A suction hose hangs from a swivel on a robot's wrist and turns with the gripper below. This is the turning half. Datum: the lower face of the fixed body, heights upward.

- Two ball bearings, 60 × 95 × 18, from 21 to 57. Their inner rings are held on this piece, the upper one by a 2 mm circlip for 60 mm shafts.
- Shaft seal on 70 mm diameter, 0 to 10.
- The body is open to 86 mm diameter above the bearings, up to 90.
- Hose below: soft cuff, 60 bore and 38 long, drawn tight by a clip; it must not slip off.
- Air passage at least 48 mm wide, at 0.4 bar below the room's pressure.
- Load: the hose's weight and pull, and about 150 N from the vacuum.
- Every kilogram here counts against the payload.
- 200 a year.

Low weight and small loads point to aluminium. I turn it from 6061-T6 tube and anodise it. It is 120 mm long with a 50 mm bore throughout.

The bearings sit on a 60.02 land from 21 to 65, against the shoulder of a 70 mm collar. The collar runs from −10 to 21 and is also the seal's running surface. A groove 57 across and 2.15 wide starts at 57, right above the upper bearing, for the circlip. It leaves 3.5 mm of wall. The top at 65 stays 25 mm short of the body's roof.

Below the collar is the hose's spigot, down to −55. It ends in a bead 62 across and 7 long, with a 60 mm neck of 33 mm behind it. The cuff stretches over the bead, and the clip draws it tight on the neck, so it cannot pull off.

CAD program (build123d, mm):

```python
"""Swivel rotor."""

import math
from build123d import *

SNUG = 0.02  # the bearings' inner rings sit on an m5 land
UP = (0, 0, 1)
ORIGIN = (0, 0, 0)
CUT = Mode.SUBTRACT


def chamfered(profile):
    """Corners (u, v) or (u, v, chamfer) as plain points."""
    points = []
    for before, corner, after in zip(profile[-1:] + profile[:-1], profile, profile[1:] + profile[:1]):
        if len(corner) == 2:
            points.append(corner)
            continue
        for other in (before, after):
            share = corner[2] / math.dist(corner[:2], other[:2])
            points.append((corner[0] + (other[0] - corner[0]) * share, corner[1] + (other[1] - corner[1]) * share))
    return points


def turn(profile, at=ORIGIN, way=UP, mode=Mode.ADD):
    """Revolves a half section of (radius, height) about the axis through at."""
    plane = Plane(at, z_dir=way)
    half = Face(Wire.make_polygon([plane.from_local_coords((r, 0, z)) for r, z in chamfered(profile)]))
    revolve(half, Axis(at, way), mode=mode)


def tube_section(bore, d, z0, z1, edge=0):
    corners = [(bore / 2, z0), (d / 2, z0), (d / 2, z1), (bore / 2, z1)]
    return [(r, z, edge) if r and edge else (r, z) for r, z in corners]


HOSE_BORE = 60
BARB_L, BEAD_D, BEAD_L = 45, 62, 7  # the hose's spigot ends in a bead, behind which the clip draws the cuff tight
SWIVEL_LOW, SWIVEL_TOP = 21, 57  # the pair of bearings
SHAFT_CLIP_T = 2
CLIP_PLAY = 0.15
SHAFT_GROOVE = (57, SWIVEL_TOP, SHAFT_CLIP_T + CLIP_PLAY)
SWIVEL_ROTOR = [(25, -BARB_L - 10, 0.5), (BEAD_D / 2, -BARB_L - 10, 2), (BEAD_D / 2, -10), (35, -10, 0.5), (35, SWIVEL_LOW, 0.5),
                ((60 + SNUG) / 2, SWIVEL_LOW), ((60 + SNUG) / 2, SWIVEL_TOP + 8, 1), (25, SWIVEL_TOP + 8, 0.5)]
NECK_L = 33
ROTOR_NECK = BEAD_L - BARB_L - 10

with BuildPart() as rotor:
    turn(SWIVEL_ROTOR)
    turn(tube_section(SHAFT_GROOVE[0], 62, SWIVEL_TOP, SWIVEL_TOP + SHAFT_GROOVE[2]), mode=CUT)
    turn(tube_section(HOSE_BORE, BEAD_D + 2, ROTOR_NECK, ROTOR_NECK + NECK_L), mode=CUT)

result = rotor.part
```
